- Seals a connector box to the flat top of a motor frame against coolant, IP67, at about 85 °C.
- Datum: the centre of the box's four screws.
- The box stands metal on metal on an outer lip and leaves a 1.2 mm gap inside it.
- Inside the lip: 55.1 × 42.6 mm, with its centre 3.25 mm towards the front.
- The hollow of the box: 50.5 × 38 mm about the same centre.
- M3 screws at (±15.9, ±15.9) run down through posts that join the side walls and reach 4 mm round each screw; the rear posts fill their corners. Water can come down the screw holes and must not enter the box.
- Yearly need: 8,000.

The gap is flat and its height is fixed by metal, so a sheet gasket does the job. I cut it from 1.5 mm nitrile, which resists oil; the 1.2 mm gap squeezes it by 20%, however hard the screws are tightened.

- **Outline:** 54.5 × 42 mm, 0.3 mm inside the lip all round. It drops in by hand and never gets under the metal contact.
- **Band:** 2.7 mm wide. It reaches 0.7 mm past the wall into the hollow, so the wall's inner edge always lands on rubber.
- **Screws:** the band widens into pads, 0.5 mm larger than the posts. Each has a 3.4 mm hole, so rubber surrounds the screw hole and keeps its water out of the box.

The model, in build123d:

```python
"""Box gasket."""

import math
from build123d import *

QUARTERS = (0, 90, 180, 270)
CLEARANCE = {3: 3.4, 5: 5.5, 10: 11}
BOX_H = 28.3
BOX_WALL = 3.5
BOX_POST_D = 8
BOX_LIP = 1.2
BOX_GASKET_T = 1.5
BOX_SECTIONS = ((0, -32, 25.5, 45), (12.3, -31.6, 24, 44.4), (BOX_H, -20.7, 20.7, 41.4))
POWER = dict(flange=41.3, gasket=42.8, holes=31.75, thread=34.9, bore=31, tail=31.8, panel=33, pin=3.6, pin_top=19)


def polar(radius, angle):
    return (radius * math.cos(math.radians(angle)), radius * math.sin(math.radians(angle)))


def turned(point, angle):
    c, s = polar(1, angle)
    return (point[0] * c - point[1] * s, point[0] * s + point[1] * c)


POWER_SCREWS = [turned((POWER["holes"] / 2,) * 2, a) for a in QUARTERS]


def box_section(height, front, back, width, inset=0.0):
    with BuildSketch(Plane.XY.offset(height)) as section:
        with Locations(((front + back) / 2, 0)):
            RectangleRounded(back - front - 2 * inset, width - 2 * inset, 3.5 - inset / 2)
    return section.sketch


def box_posts(grow=0.0):
    """On the side walls round the four long screws; the rear ones fill their corners."""
    with BuildSketch() as posts:
        for x, y in POWER_SCREWS:
            width = BOX_POST_D * (3 if x > 0 else 1)
            with Locations((x + (width - BOX_POST_D) / 2, y + math.copysign(BOX_POST_D, y))):
                RectangleRounded(width + 2 * grow, 3 * BOX_POST_D + 2 * grow, BOX_POST_D / 2 - 0.1 + grow)
    return posts.sketch


base = BOX_SECTIONS[0]
with BuildPart() as gasket:
    with BuildSketch():
        add(box_section(*base, inset=BOX_LIP + 0.3))
        with BuildSketch(mode=Mode.SUBTRACT):
            add(box_section(*base, inset=BOX_WALL + 0.7))
            add(box_posts(grow=0.5), mode=Mode.SUBTRACT)
        with Locations(POWER_SCREWS):
            Circle(CLEARANCE[3] / 2, mode=Mode.SUBTRACT)
    extrude(amount=BOX_GASKET_T)

result = gasket.part
```
